A planting robot's seed meter hangs between two front posts, and needs a bar across them to hold its lower end. Someone will also pick up the whole 12.5 kg robot by this bar, so allow 123 N at its middle.

Datum: midway between the posts, at the height of their lower holes. The bar bears on the posts' rear faces. Each post has 4.1 mm holes at 212 mm to its side, at heights 0 and 14. The posts' side walls leave 446 mm between them. The meter's carrier lies flat against the bar's front and takes M3 bolts at 7 mm to each side, height 13.5.

The carrier steps back over the bar at height 24.3, so stay below that there. A moving cup rises to 27 mm below the datum. It works outdoors in dust. Yearly need: one.

The bar needs a flat front for posts and meter, and stiffness against lifting. An angle gives both: one leg stands against the posts and the other runs backward along the top. It is 6063-T6, sawn, drilled in a jig and anodised.

The post holes choose the size. With its top at height 24, just under the carrier's step, the leg must reach below the lower hole. A 30 mm leg ends at -6, which leaves 6 mm from that hole's centre to the edge and 21 mm above the cup.

Lifted in the middle, the bar bends with 123 x 424 / 4 = 13,000 N mm. The 30 x 30 x 2 mm section resists with about 364 mm³, allowing for an angle's skewed bending, so the stress is some 36 MPa.

The length is 445 mm, half a millimetre short at each end so that it drops between the posts. Two rivets at each end stop the bar from turning. The meter gets two 3.4 mm holes.

The model, in CadQuery:

```python
"""Seeder bar. Its heel, the top front edge, lies on the x axis, with the origin at mid-length, 24 above the brief's datum; y points backward and z down.
BAR_TOP, BAR_RIVET_Z and METER_Z are heights above the ground, where the datum is at 364."""

import cadquery as cq

BAR_LEG = 30
WALL = 2
CROSS_L = 450
BAR_L = 445
INNER_Y = CROSS_L / 2
BAR_TOP = 388
RIVET_HOLE = 4.1
M3_HOLE = 3.4
GAUGE = 13  # from a post's heel to its line of rivets
BAR_RIVET_Z = (364, 378)
METER_Z = 394.5
BAR_SCREWS = [(u, -17) for u in (-7, 7)]

CLEAT_RIVET_Y = INNER_Y - GAUGE


def angle_bar(leg, length):
    return (
        cq.Workplane("YZ")
        .polyline([(0, 0), (leg, 0), (leg, WALL), (WALL, WALL), (WALL, leg), (0, leg)])
        .close()
        .extrude(length / 2, both=True)
    )


result = (
    angle_bar(BAR_LEG, BAR_L)
    .copyWorkplane(cq.Workplane("XZ"))
    .pushPoints([(x, BAR_TOP - z) for x in (-CLEAT_RIVET_Y, CLEAT_RIVET_Y) for z in BAR_RIVET_Z])
    .hole(RIVET_HOLE, 2 * WALL)
    .copyWorkplane(cq.Workplane("XZ"))
    .pushPoints([(u, BAR_TOP - METER_Z - v) for u, v in BAR_SCREWS])
    .hole(M3_HOLE, 2 * WALL)
)
```
